Behind the stator's end turns, bare copper links join the coils of three phases, one phase to a level, and the motor's leads lie on top. Something must carry each level and cover the one below. Four identical pieces are stacked in each motor: 8,000 a year.

Positions are from the motor's axis. Coil tails of 3.7 mm wire rise at (10.5, 86.8) and (−14, 85), and again every 30°: 24 in all, and each must pass every level. Links are 1.9 mm thick and lie between radii 72 and 92.3. The lowest piece rests on twelve radial plastic stems, 1 mm thick, that end at radius 87.8. The frame's bore has radius 99, and a ball bearing of 100 mm diameter passes through the middle at assembly. The four together may take 24 mm of length.

Class F, about 120 °C, 400 V between phases, impregnated with resin.

The part is an insulating ring with many holes, so it is moulded in PPS-GF40, which takes the heat and the resin.

It runs from 124 to 188.5 mm diameter: almost 5 mm clear of the frame and wide enough for the bearing. Each is 4.5 mm high, so four take 18 mm. A flat 1.5 mm floor carries one phase's links. Three 1.5 mm ribs point down from it, at the inner edge, at radius 70 and at the outer edge. The two inner ribs rest on the stems; the outer edge lies beyond them.

The outer channel is 22 mm wide and 3 mm deep. It drops over the 1.9 mm links of the level below and encloses them, with the floor between phases.

All 24 tails have a hole that narrows from 4.7 to 4.1 mm. The wide side meets the tails first, which helps when 24 wires must be threaded at once. Slightly tapered walls let the part leave the mould.

CAD program (build123d, mm):

```python
"""Link tray. Threaded on the coil tails, ribs first; one phase's links, or the leads, lie on its flat back."""

import math
from build123d import *

TEETH = 12
SLOT_ANGLE = 180 / TEETH  # from a tooth's middle to a slot's
WIRE = 3.7
TRAY_OD = 188.5
TRAY_ID = 124
TRAY_H = 4.5
TRAY_T = 1.5
TRAY_RIB_R = 70
START_TAIL, END_TAIL = (10.5, 86.8), (-14, 85)  # where a coil's tails pass the trays
UP = (Align.CENTER, Align.CENTER, Align.MIN)


def turn(point, degrees):
    """A point of the plane, turned about the origin."""
    c, s = math.cos(math.radians(degrees)), math.sin(math.radians(degrees))
    return (point[0] * c - point[1] * s, point[0] * s + point[1] * c)


def half_section(points):
    """The half section through (diameter, z) points, to be revolved about z."""
    with BuildSketch(Plane.XZ) as section:
        with BuildLine():
            Polyline(*[(d / 2, z) for d, z in points], close=True)
        make_face()
    return section.sketch


COIL_ANGLES = [2 * SLOT_ANGLE * k - 90 for k in range(TEETH)]  # phases U, V, W in turn
TAILS = [turn(tail, angle) for angle in COIL_ANGLES for tail in (START_TAIL, END_TAIL)]
TRAY_PLAIN_H = TRAY_H - TRAY_T


def tray_outside():
    with BuildPart() as body:
        revolve(half_section([(TRAY_ID, 0), (TRAY_OD, 0), (TRAY_OD - 0.2, TRAY_H), (TRAY_ID + 0.2, TRAY_H)]), Axis.Z)
    return body.part


def tray_hollow():
    """Two channels between three ribs, and a hole for each coil tail; the outer channel covers the links of the tray before."""
    with BuildPart() as hollow:
        for inner, outer in ((TRAY_ID + 2 * TRAY_T, 2 * TRAY_RIB_R - TRAY_T), (2 * TRAY_RIB_R + TRAY_T, TRAY_OD - 2 * TRAY_T)):
            revolve(half_section([(inner, 0), (outer, 0), (outer - 0.2, TRAY_PLAIN_H), (inner + 0.2, TRAY_PLAIN_H)]), Axis.Z)
        fillet(hollow.edges().group_by(Axis.Z)[-1], 0.4)
        with Locations(*[(*p, TRAY_PLAIN_H) for p in TAILS]):
            Cone(WIRE / 2 + 0.5, WIRE / 2 + 0.2, TRAY_T, align=UP)
    return hollow.part


with BuildPart() as tray:
    add(tray_outside())
    add(tray_hollow(), mode=Mode.SUBTRACT)

result = tray.part
```
